This pin is the axis of a folding drone's rear arm and also carries the foot below it. Heights are from the roof of the hexagonal pocket under the lower cheek of a nylon fork. Its 5 mm bore runs through cheeks at 0 to 4 mm and 17.8 to 26 mm; between them the arm's two lugs, on 5 mm bushes, centre at 6.4 and 14.5 mm. The pocket is 8.2 mm across flats and 2.3 mm deep, and opens in the fork's underside. On top, at 26 mm, lies a 1.5 mm plate that an M3 screw must draw down onto the fork. The foot is a 9 mm round rod with an M4 thread in its top, 87.5 mm long. A knock on the arm rocks the hinge with 4.4 N m. A bad landing pushes the foot's tip sideways with 20 N. The pin must not turn with the arm. Outdoor use, 200 a year.

Rain and threads at both ends point to 303 stainless, turned, with the head's flats milled. The shank is 4.92 mm and slides in by hand. The 4.4 N m bends it most at the upper lug: 225 N from the upper cheek over 7.25 mm makes 140 MPa, which 303 bears.

A hexagon head of 8 mm across flats sits in the pocket and keeps the pin from turning. It is 2.5 mm high, so it stands 0.2 mm proud and the foot tightens against steel, not nylon. The M4 stud beneath is 6.5 mm long, with a 3 mm relief at its root. A sideways push of 20 N tips the foot about the head's edge and pulls the stud with about 440 N, or 62 MPa in the relief. Where the shank meets the head, 90 mm above the tip, the same push bends it with up to 1.8 N m. That makes 154 MPa, more than the knock on the arm does, and 303 bears it too.

The shank ends at 25.7 mm, 0.3 mm below the top of the fork, so the M3 screw in its end pulls the plate onto the fork and not onto the pin.

The model, in build123d:

```python
"""Rear hinge pin."""

import functools
from build123d import *

ADD, CUT, KEEP = Mode.ADD, Mode.SUBTRACT, Mode.INTERSECT
PIN_Z, PIN_D, PIN_PLAY, PIN_SHORT, PIN_HEAD_D, PIN_HEAD_H, PIN_FLATS, PIN_THREAD = 90, 5, 0.08, 0.3, 9, 2.5, 8, 6
STUD_D, STUD_L = 4, 6.5
TOWER_Z = 116


def outline(points, radius=0, plane=Plane.XY):
    with BuildSketch(plane) as sketch:
        with BuildLine():
            Polyline(*points, close=True)
        make_face()
        if radius:
            fillet(sketch.vertices(), radius)
    return sketch.sketch


def raised(sketch, z0, z1, mode=ADD):
    extrude(Pos(0, 0, z0) * sketch, z1 - z0, dir=(0, 0, 1), mode=mode)


def turned(profile, mode=ADD):
    """A profile of radii and heights, revolved about z."""
    revolve(outline(profile, plane=Plane.XZ), Axis.Z, mode=mode)


def hexagon(flats):
    with BuildSketch() as sketch:
        RegularPolygon(flats / 2, 6, major_radius=False, rotation=30)
    return sketch.sketch


PIN_L, PIN_R = TOWER_Z - PIN_Z - PIN_SHORT, (PIN_D - PIN_PLAY) / 2  # a little short, so that its screw draws the plate down onto the fork
PIN_DRILL = PIN_THREAD + 2
PIN_PROFILE = [(PIN_HEAD_D / 2 - 0.3, -PIN_HEAD_H), (PIN_HEAD_D / 2, 0.3 - PIN_HEAD_H), (PIN_HEAD_D / 2, 0), (PIN_R, 0), (PIN_R, PIN_L - 0.4), (PIN_R - 0.4, PIN_L)]


def tapped(d, tap_drill, mouth, depth, drilled, way):
    """A tapped hole on the z axis, with its drill's point."""
    turned([(0, mouth), (d / 2, mouth), (d / 2, mouth + way * depth), (tap_drill / 2, mouth + way * depth), (tap_drill / 2, mouth + way * drilled), (0, mouth + way * (drilled + 0.3 * tap_drill))], CUT)


@functools.cache
def make_front_hinge_pin():
    with BuildPart() as pin:
        turned([(0, -PIN_HEAD_H), *PIN_PROFILE, (0, PIN_L)])
        raised(hexagon(PIN_FLATS), -PIN_HEAD_H, PIN_L, KEEP)
        tapped(3, 2.5, PIN_L, PIN_THREAD, PIN_DRILL, -1)
    return pin.part


STUD_RELIEF = (3, 1.3)


@functools.cache
def make_rear_hinge_pin():
    tip, (relief_d, relief_w) = -PIN_HEAD_H - STUD_L, STUD_RELIEF
    with BuildPart() as pin:
        add(make_front_hinge_pin())
        turned([(0, tip), (STUD_D / 2 - 0.5, tip), (STUD_D / 2, tip + 0.5), (STUD_D / 2, -PIN_HEAD_H - relief_w), (relief_d / 2, -PIN_HEAD_H - relief_w), (relief_d / 2, -PIN_HEAD_H), (0, -PIN_HEAD_H)])
    return pin.part


result = make_rear_hinge_pin()
```
